On a ride-on vehicle, a sprung plunger steadies the body on its rocking front end. We need the piece that guides this plunger under the chassis beam and stops it at full travel. Take the beam's underside as the datum; the beam is 60 mm square with 6 mm corner radii. The plunger stands upright below it, 41.4 mm in diameter, with a 48 mm flange whose top face lies 75 mm down at rest. Its guiding length reaches 30 mm above that face. It must rise 13.3 mm and then stop dead. The spring passes up into the beam through a 42 mm hole. If riders crowd to one side, up to 4 kN arrives at the stop. Grease and sand are about. We build 40 a year.

One length of tube can do both jobs: the bore guides and the lower rim stops. I saw it from 48 × 3 mm seamless cold-drawn precision tube, in E235, the drawn tube's counterpart of S235, and weld it under the beam. Ordinary welded tube won't do: the bead of its seam stands inside the bore and can jam the plunger. The 42 mm bore leaves 0.3 mm all round the plunger, loose enough for grease and some grit, and matches the spring's hole above. The outside matches the flange, so the whole rim bears. It also just fits the 48 mm flat between the beam's corner radii.

The length follows from the travel: 75 − 13.3 = 61.7 mm. At rest nearly 17 mm of the plunger's guide is still inside. With 4 kN on a rim of 424 mm² the stress is 9 MPa, so the wall is set by the two diameters and not by strength. Both ends are cut square, with no machining.

CAD program (CadQuery, mm):

```python
"""Rocking stop. It guides the plunger, whose flange meets its rim."""

import math
import cadquery as cq


def cos(angle):
    return math.cos(math.radians(angle))


def tan(angle):
    return math.tan(math.radians(angle))


def round_stock(d, wall=0):
    return {"type": "tube", "d": d, "wall": wall} if wall else {"type": "round", "d": d}


THICK = 10
DECK_Z = 800
ROCK = 5
PIN_Z = DECK_Z - 32
YOKE_Z = 680
YOKE_H = 50
PLUNGER_X = 150
PLUNGER_FLANGE = 10
PLUNGER_DOME_R = 100
ROCK_STOP_TUBE = round_stock(48, 3)
RUB_Z = YOKE_Z + YOKE_H / 2 + THICK
PLUNGER_TRAVEL = PLUNGER_X * tan(ROCK) + (PLUNGER_DOME_R + RUB_Z - PIN_Z) * (1 / cos(ROCK) - 1)

stock = ROCK_STOP_TUBE
start = RUB_Z + PLUNGER_FLANGE + PLUNGER_TRAVEL - DECK_Z
end = 0

result = (
    cq.Workplane("XY", origin=(0, 0, start))
    .circle(stock["d"] / 2)
    .circle(stock["d"] / 2 - stock["wall"])
    .extrude(end - start)
)
```
